Grippers on a robot arm get their air and signals from a panel on the forearm. The casting offers a sloping pad with an opening; 200 panels are needed a year. Sizes from the pad's middle, x lengthwise, in mm.
- Pad: 143 long, 133 high at −x, 105 at +x.
- Opening: x ±48, 88 high at −x, 64 at +x, corner radius 12.
- M6 threads at (−60, ±54) and (60, ±40).
- Two bulkhead air fittings M14 × 1: 28 across corners in front, nut 22 across corners behind.
- One MIL-DTL-26482 socket, shell 18: panel hole 29, flange 35 square, M3 screws on a square of 26.97.
- Hoses and plugs are changed by hand, often with gloves.

Everything that passes through the panel must also pass the opening behind it, and the opening is higher at one end. So the two air fittings stand one above the other at the high end, at (−27, ±26), where their nuts clear the opening's edge by about 4. The single socket sits in the middle of the low end, at (24, 0). That leaves about 21 between fittings and socket flange for gloved fingers.

The sheet is DC01, 3 thick, laser cut half a millimetre over the pad's outline, with corners of radius 12. The air holes are 14.5. The socket's M3 threads are tapped straight into the sheet: six turns are enough for its light load, and they save four loose nuts behind the panel.

Four M6 screws hold the panel. It comes off with its fittings on, so hoses can be reached from behind.

CAD program (build123d, mm):

```python
"""Service panel."""

import math
from collections import namedtuple
from functools import cache
from build123d import *

CUT = Mode.SUBTRACT
PITCH = {3: 0.5, 4: 0.7, 5: 0.8, 6: 1, 8: 1.25, 10: 1.5, 12: 1.75, 16: 2}
TAP_DRILL = {3: 2.5, 4: 3.3, 5: 4.2, 6: 5, 8: 6.8, 10: 8.5, 12: 10.2, 16: 14}
CLEARANCE = {3: 3.4, 4: 4.5, 5: 5.5, 6: 6.6, 8: 9, 10: 11, 12: 13.5, 16: 17.5}
PLATE_T = 3  # all sheet steel
BOX_W = 450
BOX_Z = (8, 203)
HATCH = (244, 132)
ACCESS = (100, 128)
PANEL_L = 144
PANEL_H = (134, 106)
REEL_D = 174
BOX_SCREW_IN = (30, 15)  # from the outer faces to the screws in the back and in the front frame
Socket = namedtuple("Socket", "length y z modules")  # rectangular heavy-duty bulkhead housings, 43 wide; each module's rows of contacts (count, diameter)
POWER_SOCKET = Socket(140, -125, 106, 5 * [[(2, 6)]] + [[(3, 2.5), (3, 2.5)]])
WRIST_SOCKET = Socket(93, -45, 80, 3 * [[(3, 4), (4, 1.6)]])
SIGNAL_SOCKET = Socket(93, 45, 80, 3 * [[(8, 1), (9, 1), (8, 1)]])
AIR_IN = [(175, 70), (175, 140)]
BOARD_AT = (0, 157)
BOARD_HOLES = (88, 34)
HOLDER_AT, LID, LID_WINDOW = (112, 110), (70, 114), (40, 84)  # the cells come out on a lid of their own
CLIP_REACH = 26
LEAD_CLIP_REACH = 11


def outline(corners, plane=Plane.XY):
    """A sketch through corners (u, v), or (u, v, radius) where a corner is rounded."""
    if sum(a[0] * b[1] - a[1] * b[0] for a, b in zip(corners, corners[1:] + corners[:1])) < 0:
        corners = corners[::-1]
    points, bends = [Vector(*c[:2]) for c in corners], []
    for k, corner in enumerate(corners):
        here, radius = points[k], corner[2] if len(corner) > 2 else 0
        back, on = (points[k - 1] - here).normalized(), (points[(k + 1) % len(points)] - here).normalized()
        half = math.radians(back.get_angle(on)) / 2
        run = radius / math.tan(half) if radius else 0
        bends.append((here + back * run, here + (back + on).normalized() * (radius / math.sin(half) - radius) if radius else None, here + on * run))
    with BuildSketch(plane) as sketch:
        with BuildLine():
            for (start, middle, end), following in zip(bends, bends[1:] + bends[:1]):
                if middle is not None:
                    ThreePointArc(start, middle, end)
                if (following[0] - end).length > 1e-6:
                    Line(end, following[0])
        make_face()
    return sketch.sketch


def oblong(u0, u1, v0, v1, r=0):
    return [(u0, v0, r), (u1, v0, r), (u1, v1, r), (u0, v1, r)]


def centred(at, width, height, r=0):
    return oblong(at[0] - width / 2, at[0] + width / 2, at[1] - height / 2, at[1] + height / 2, r)


def lathed(profile):
    """A profile (r, z) or (r, z, radius) revolved about z."""
    with BuildPart() as part:
        revolve(outline(profile, Plane.XZ), Axis.Z)
    return part.part


Drilling = namedtuple("Drilling", "at d depth tap thread pitch sink sink_depth ream", defaults=(0, 0, 0, 0, 0, False))


def tapped(places, m, thread, depth=None):
    return [Drilling(p, TAP_DRILL[m], depth or thread + 3 * PITCH[m], m, thread, PITCH[m]) for p in places]


@cache
def hole_shape(d, depth, mouth, reach):
    top = [(0, 0), (mouth / 2, 0), (mouth / 2, -reach), (d / 2, -reach)] if mouth else [(0, 0), (d / 2, 0)]
    return lathed(top + [(d / 2, -depth), (0, -depth - 0.3 * d)])


def drill(holes):
    add([h.at * hole_shape(h.d, h.depth, h.tap or h.sink, h.thread or h.sink_depth) for h in holes], mode=CUT)


def corners_of(width, height, z=0, at=Location()):
    return [at * Pos(u * width / 2, v * height / 2, z) for u, v in ((-1, -1), (1, -1), (1, 1), (-1, 1))]


def lifted(places, height):
    return [p * Pos(0, 0, height) for p in places]


def within(frame, places):
    return [frame * p for p in places]


HATCH_SCREWS = corners_of(HATCH[0] - 22, HATCH[1] - 22)
BOX_MID, BOX_H = sum(BOX_Z) / 2, BOX_Z[1] - BOX_Z[0]
BOX_SCREW_Y = (-180, 0, 180)
CABLE_PLATE_SCREWS = corners_of(148, 54)
ACCESS_SCREWS = corners_of(ACCESS[0] - 20, ACCESS[1] - 20)
CLAMP_SCREWS = [Pos(-26, 0), Pos(26, 0)]
PANEL_OUTLINE = [(-PANEL_L / 2, -PANEL_H[0] / 2, 12), (PANEL_L / 2, -PANEL_H[1] / 2, 12), (PANEL_L / 2, PANEL_H[1] / 2, 12), (-PANEL_L / 2, PANEL_H[0] / 2, 12)]
PANEL_SCREWS = [Pos(u * (PANEL_L / 2 - 12), v * (h / 2 - 13)) for u, h in zip((-1, 1), PANEL_H) for v in (-1, 1)]
REEL_SCREWS = [Pos(-18, 0), Pos(18, 0)]
Flat = namedtuple("Flat", "outline holes windows taps", defaults=((), ()))
passing = lambda places, m: [(p.position.X, p.position.Y, CLEARANCE[m]) for p in places]
through = lambda places, m: tapped(lifted(places, PLATE_T), m, PLATE_T + 2 * PITCH[m], PLATE_T + 4 * PITCH[m])
on_plate = lambda y, z: Pos(y, z - BOX_MID)
PLATE_SCREWS = [Pos(y, side * (BOX_H / 2 - BOX_SCREW_IN[1])) for side in (1, -1) for y in BOX_SCREW_Y]
SOCKETS = (POWER_SOCKET, WRIST_SOCKET, SIGNAL_SOCKET)
socket_screws = lambda s: corners_of(32, s.length - 10)
SOCKET_SCREWS = [on_plate(s.y, s.z) * place for s in SOCKETS for place in socket_screws(s)]
BOARD_SCREWS = corners_of(*BOARD_HOLES, at=on_plate(*BOARD_AT))
HOLDER_SCREWS, LID_SCREWS = [Pos(0, v) for v in (-34, 34)], corners_of(LID[0] - 15, LID[1] - 15)
LID_AT = on_plate(*HOLDER_AT)
PLATE_EARTH = on_plate(-185, 120)
AIR_THREAD = 14  # M14 x 1 bulkhead fittings
PANEL_AIR, PANEL_SOCKET = [Pos(-27, 26), Pos(-27, -26)], Pos(24, 0)
SHELL_18, SHELL_18_HOLE = 26.97, 29  # MIL-DTL-26482, shell 18: the square of its screws, and the panel's hole
PANEL_SOCKET_SCREWS = corners_of(SHELL_18, SHELL_18, at=PANEL_SOCKET)
LEAD_CLIPS = [Pos(-28, 46 - LEAD_CLIP_REACH) * Rot(0, 0, 90), Pos(-28, 58 + LEAD_CLIP_REACH) * Rot(0, 0, -90)]  # hold the J6 cables on the reel's disc
CLIP_SCREW = Pos(-CLIP_REACH, 98)  # of the conduit's clip
FLATS = {
    "connector_plate": Flat(centred((0, 0), BOX_W, BOX_H, 8),
                            passing(PLATE_SCREWS, 6) + passing(SOCKET_SCREWS, 4) + passing(BOARD_SCREWS, 3) + [(y, z - BOX_MID, AIR_THREAD + 0.5) for y, z in AIR_IN],
                            [centred((s.y, s.z - BOX_MID), 35, s.length - 24, 3) for s in SOCKETS] + [centred(tuple(LID_AT.position)[:2], *LID_WINDOW, 3)],
                            through(within(LID_AT, LID_SCREWS), 4) + through([PLATE_EARTH], 6)),
    "battery_lid": Flat(centred((0, 0), *LID, 6), passing(LID_SCREWS, 4), taps=through(HOLDER_SCREWS, 3)),
    "hatch_plate": Flat(centred((0, 0), *HATCH, 6), passing(HATCH_SCREWS, 6)),
    "access_plate": Flat(centred((0, 0), *ACCESS, 10), passing(ACCESS_SCREWS, 6)),
    "turret_cable_plate": Flat([(-88, -44, 8), (88, -38, 8), (88, 38, 8), (-88, 44, 8)], passing(CABLE_PLATE_SCREWS, 6)),
    "service_panel": Flat(PANEL_OUTLINE, passing(PANEL_SCREWS, 6) + [(p.position.X, p.position.Y, AIR_THREAD + 0.5) for p in PANEL_AIR] + [(PANEL_SOCKET.position.X, 0, SHELL_18_HOLE)],
                          taps=through(PANEL_SOCKET_SCREWS, 3)),
    "clamp_plate": Flat(oblong(-39, 39, -13, 112, 6), passing(CLAMP_SCREWS, 6) + passing([CLIP_SCREW], 5)),
    "reel_disc": Flat(centred((0, 0), REEL_D, REEL_D, REEL_D / 2), passing(REEL_SCREWS, 6), [oblong(-14, 44, 39, 63, 11)], through(LEAD_CLIPS, 4)),
}
plate = FLATS["service_panel"]
thickness = PLATE_T

with BuildPart() as sheet:
    with BuildSketch():
        add(outline(plate.outline))
        for x, y, d in plate.holes:
            with Locations((x, y)):
                Circle(d / 2, mode=CUT)
        for window in plate.windows:
            add(outline(window), mode=CUT)
    extrude(amount=thickness)
    if plate.taps:
        drill(plate.taps)

result = sheet.part
```
